A welded box frame raises a robot arm above its carriage. Four equal walls join its foot plate to its top plate; design the wall.

Heights count from the foot plate's upper face, and the top plate's underside is at 161 mm. Both plates have a 520 mm square window that must stay open. The foot is bolted down by screws 405 mm from the centre on every side, with 30 mm heads that need a straight driver from above.

The arm tips the frame with 12.5 kN m and can twist it with 11 kN m about the vertical. The finished frame weighs about 220 kg and is moved by fork truck from any side, with forks 120 × 45 mm set 260 mm apart. We need 240 walls a year. The frame is painted and stays indoors.

Equal walls can close a square if each one butts against the next. I make the box 620 mm outside, so each wall is 605 mm long: one side less its own 15 mm thickness. The walls then stand outside the 520 mm windows and 80 mm inside the screw heads.

They are laser-cut from 15 mm S235 plate, which welds to both plates without preheating. Two pockets of 160 × 60 mm, centred 260 mm apart, take the forks. All four walls have them, so the forks pass right through from any side. The pockets start 20 mm above the foot, and their corners have 15 mm radii.

Stress is low. Tipping puts 12.5 kN m / 0.605 m = 21 kN on a wall. Beside the pockets (605 − 320) × 15 = 4,275 mm² remains, which gives 5 MPa.

The model, in OpenSCAD:

```openscad
// Booster wall, laid flat: y is the height above the foot plate, z runs outward from the inner face, and x = 0 is the middle of the frame, not of the wall.

$fn = 96;

BASE_Z = 800;
RISER_Z = 580;
RISER_WALL = 15;
BOOSTER_T = 29.5;
BOOSTER_BOX = 620;
BOOSTER_H = BASE_Z - RISER_Z - 2 * BOOSTER_T;
eps = 0.01;

module rounded_rect(size, r) {
    offset(r = r) offset(delta = -r) square(size, center = true);
}

difference() {
    translate([-BOOSTER_BOX / 2, 0, 0])
        cube([BOOSTER_BOX - RISER_WALL, BOOSTER_H, RISER_WALL]);
    for (x = [-130, 130])  // pockets for a fork lift
        translate([x, 50, -eps])
            linear_extrude(height = RISER_WALL + 2 * eps)
                rounded_rect([160, 60], 15);
}
```
